- Base for a drone's 4.7 kg battery, fixed in a recess on top of a plastic tank.
- Datum: the middle of this part; y along the battery.
- Battery: 146 mm wide, 217 mm long. Two straps, 25 mm wide and 1.2 mm thick, go round it and this part at y = ±70.
- Anti-slip strips, 10 mm wide, are stuck on at x = ±64.
- Four M4 threaded inserts at (±50, ±117) stand 2.5 mm above the recess's floor. Screw heads are 7.6 mm across and must be reachable beside the battery.
- The tank shrinks and swells: an insert may move 1.5 mm toward or away from the middle.
- Room at this height: 155 x 265 mm.
- Landing load: 138 N. Wet, with pesticide.
- 2,000 a year.

The battery's 138 N spreads over four inserts, so a flat plate is enough: 2 mm 6061-T6, laser-cut.

It is 146 mm wide, exactly like the battery, so the straps lie flat against both. They pass underneath in the 2.5 mm that the inserts leave free. The length of 254 mm brings the screws out past the battery's ends, with 4.7 mm between its case and their heads.

A plain hole would bind or strain the inserts as the tank changes size. The four screw holes are therefore slots of 8 x 5 mm that point to the middle. Each lets its screw move 2 mm either way, and together they still keep the plate centred.

Twelve slanted slots of 46 x 6 mm save about 17 g. They stay between the anti-slip strips and clear of the straps.

CAD program (build123d, mm):

```python
"""Battery tray."""

import math
from build123d import *

def tan(a):
    return math.tan(math.radians(a))


def four(x, y, x0=0, y0=0):
    return [(x0 + i * x, y0 + j * y) for i in (1, -1) for j in (1, -1)]


SHEET = 2
BATTERY_W = 146
TRAY_L, TRAY_SCREWS, TRAY_SLOT = 254, four(50, 117), (8, 5)  # the slots point to the middle, as the tank shrinks and swells
CUT = Mode.SUBTRACT


def post(d, z0, z1, at=((0, 0),), draft=0, plane=Plane.XY, mode=Mode.ADD):
    """Round bosses or holes from z0 to z1: d across at z1, wider by the draft at z0."""
    r0, r1 = d / 2 + abs(z1 - z0) * tan(draft), d / 2
    with Locations(plane), Locations(*[(x, y, (z0 + z1) / 2) for x, y in at]):
        if draft:
            Cone(*((r0, r1) if z1 > z0 else (r1, r0)), abs(z1 - z0), mode=mode)
        else:
            Cylinder(r1, abs(z1 - z0), mode=mode)


def raised(outline, z0, z1, draft=0, plane=Plane.XY, mode=Mode.ADD):
    """Extrudes a sketch from z0 to z1, narrowing by the draft."""
    for face in outline.faces():
        extrude(plane.offset(z0) * (face if z1 > z0 else -face), abs(z1 - z0), taper=draft, mode=mode)


def polygon(corners, r=0):
    with BuildSketch() as s:
        Polygon(*corners, align=None)
        if r:
            fillet(s.vertices(), r)
    return s.sketch


def oblong(x0, x1, y0, y1, r=0):
    return polygon([(x0, y0), (x1, y0), (x1, y1), (x0, y1)], r)


def centred(w, h, r=0):
    return oblong(-w / 2, w / 2, -h / 2, h / 2, r)


def plate(outline, holes, windows=()):
    """A flat piece of sheet; holes are (diameter, places)."""
    with BuildPart() as p:
        raised(outline, 0, SHEET)
        for d, places in holes:
            post(d, 0, SHEET, places, mode=CUT)
        for window in windows:
            raised(window, 0, SHEET, mode=CUT)
    return p.part


slots = [Pos(i * 36, y) * Rot(0, 0, i * 20) * centred(46, 6, 2.9) for i in (1, -1) for y in range(-40, 41, 16)]
slots += [Pos(x, y) * SlotOverall(*TRAY_SLOT, rotation=math.degrees(math.atan2(y, x))) for x, y in TRAY_SCREWS]

result = plate(centred(BATTERY_W, TRAY_L, 12), [], slots)
```
